This is the floor, side walls and rear wall of a 1U rack box for fibre splices, 4,000 a year, indoors. Sizes are from the centre line, the box's underside and its front face: the ears' inner faces are 434 mm apart, each held by M4 screws 14 and 73 back, 10 and 17.5 high; a 1.2 mm front panel, with a bottom flange of the same thickness, is held at ±208.5 by M3 screws 9.5 high and by push fasteners that need 8.3 mm holes 21.8 high. The lid rests 41.9 high, stops against the rear face at 232 and takes M3 screws at ±90, 30 high. M20 glands go at ±140 and ±180, 20 high, each with a tie point for the cable, which may hang with 50 N; a 160 x 106 cassette sits centred 170 back, 11.7 high, clamped to an 8 mm spacer by an M4 stud, whose 0.8 mm flange under the spacer is welded to the floor on the centre line, 130 back; a 3 mm pin, welded 21 to the stud's left, keeps it from turning. Two M4 earth studs go in the rear wall.

The walls carry threads and a hanging cable but little else, so I fold the tray from 1.2 mm DC01 steel and powder coat it. Clinched bushes give the threads that so thin a sheet can't.

The floor stands 1.7 above the underside, which leaves 0.5 over the panel's flange for paint and folding error. At the front, each side wall turns in as a 16 mm tab behind the panel. At the rear, similar tabs lie inside the rear wall and are riveted to it, so that the cable's load reaches the side walls and not just the floor bend.

The turret punch forms the tie points as bridges lanced from the floor, 20 long and 3.5 high. Two more, 56 long and 8.8 high, carry the cassette. With 45° flanks the sheet stretches about 14%, which DC01 takes. Reliefs of 0.6 keep the corner bends apart.

The model, in CadQuery:

```python
"""Tray."""

import cadquery as cq
from math import copysign

HEIGHT = 43.6
SHEET, BEND_R, RELIEF = 1.21, 0.8, 0.6
FOLD = SHEET + BEND_R
WIDTH, DEPTH = 434, 232
PLAY = 0.5  # between folded pieces: two coats and the brake's scatter
FLOOR_Z = SHEET + PLAY
WALL_TOP = HEIGHT - SHEET - PLAY
WALL_FRONT = SHEET + FOLD + RELIEF
REAR_W, REAR_TOP = WIDTH - 2 * (FOLD + RELIEF), WALL_TOP - 1.8
TAB_W, TAB_Z, REAR_TAB_Z = 16, (4.5, 36), (8, 36)
RIVET_X, RIVET_Z, RIVET_HOLE, RIVET_GRIP = 208, 22, 3.2, 2 * SHEET
WALL_REAR = DEPTH - RIVET_GRIP + SHEET - FOLD - RELIEF
ENTRY_D, ENTRY_XS, ENTRY_Z = 20.5, (-180, -140, 140, 180), 20  # for M20 glands, EN 62444
BRIDGE_L, BRIDGE_W, BRIDGE_H, BRIDGE_Y = 20, 5, 3.5, 165  # tie points for the strength member
M3_BUSH_HOLE = 4.2
M4_BUSH_HOLE = 5.4
STUD_FLANGE = 0.8
SPACER_L = 8
REST_X, REST_Y, REST_L, REST_H = 55, 175, 56, STUD_FLANGE + SPACER_L  # bridges under the cassette, level with the spacer
EARTH_XS = (40, 110)
EARTH_Z = 18
EARTH_D = 4
KNOB_X = 208.5
KNOB_Z = HEIGHT / 2
TAB_HOLE = 8.3
PANEL_SCREW_Z = 9.5
LOCK_X = 90
LOCK_Z = 30
EAR_SCREWS = ((73, 17.5), (14, 10))  # (y, z); the second, close behind the ear's flange
SIDES = (-1, 1)


def folded(workplane, corner, end):
    """The section of a sheet bent once, from its outer corner to the ends of its two legs."""
    (u, v), (u_end, v_end) = corner, end
    du, dv = copysign(1, u_end - u), copysign(1, v_end - v)
    return (
        workplane.moveTo(u_end, v)
        .lineTo(u + du * FOLD, v)
        .tangentArcPoint((u, v + dv * FOLD), relative=False)
        .lineTo(u, v_end)
        .lineTo(u + du * SHEET, v_end)
        .lineTo(u + du * SHEET, v + dv * FOLD)
        .tangentArcPoint((u + du * FOLD, v + dv * SHEET), relative=False)
        .lineTo(u_end, v + dv * SHEET)
        .close()
    )


half = WIDTH / 2

# Floor and side walls, rear wall
tray = folded(cq.Workplane("YZ"), (DEPTH, FLOOR_Z), (WALL_REAR, REAR_TOP)).extrude(REAR_W / 2, both=True)
for s in SIDES:
    wall = folded(cq.Workplane("XZ", origin=(0, WALL_FRONT, 0)), (s * half, FLOOR_Z), (0, WALL_TOP))
    tray = tray.union(wall.extrude(WALL_FRONT - WALL_REAR))

# The front tabs carry the panel; the rear ones, riveted to the rear wall, carry the cable's weight
for root, y, (low, high) in ((WALL_FRONT, SHEET, TAB_Z), (WALL_REAR, DEPTH - RIVET_GRIP + SHEET, REAR_TAB_Z)):
    for s in SIDES:
        tab = folded(cq.Workplane("XY", origin=(0, 0, low)), (s * half, y), (s * (half - TAB_W), root))
        tray = tray.union(tab.extrude(high - low))

# Holes for the push fasteners, the cable entries, the threaded bushes, the rivets and the earth studs
for d, z in ((TAB_HOLE, KNOB_Z), (M3_BUSH_HOLE, PANEL_SCREW_Z)):
    tray = tray.cut(
        cq.Workplane("XZ", origin=(0, SHEET, 0))
        .pushPoints([(-KNOB_X, z), (KNOB_X, z)])
        .circle(d / 2)
        .extrude(-SHEET)
    )
for d, xs, z in (
    (ENTRY_D, ENTRY_XS, ENTRY_Z),
    (EARTH_D, EARTH_XS, EARTH_Z),
    (M3_BUSH_HOLE, (-LOCK_X, LOCK_X), LOCK_Z),
    (RIVET_HOLE, (-RIVET_X, RIVET_X), RIVET_Z),
):
    tray = tray.cut(
        cq.Workplane("XZ", origin=(0, DEPTH, 0))
        .pushPoints([(x, z) for x in xs])
        .circle(d / 2)
        .extrude(RIVET_GRIP)
    )
tray = tray.cut(
    cq.Workplane("YZ").pushPoints(EAR_SCREWS).circle(M4_BUSH_HOLE / 2).extrude(half, both=True)
)

# A bridge in line with each entry, and two under the cassette
for xs, y, length, height in ((ENTRY_XS, BRIDGE_Y, BRIDGE_L, BRIDGE_H), ((-REST_X, REST_X), REST_Y, REST_L, REST_H)):
    for x in xs:
        bridge = (
            cq.Workplane("YZ", origin=(x, y, FLOOR_Z))
            .polyline([
                (-length / 2, 0),
                (length / 2, 0),
                (length / 2 - height, height),
                (height - length / 2, height),
            ])
            .close()
            .extrude(BRIDGE_W / 2, both=True)
        )
        tray = tray.union(bridge.translate((0, 0, SHEET))).cut(bridge)

result = tray
```
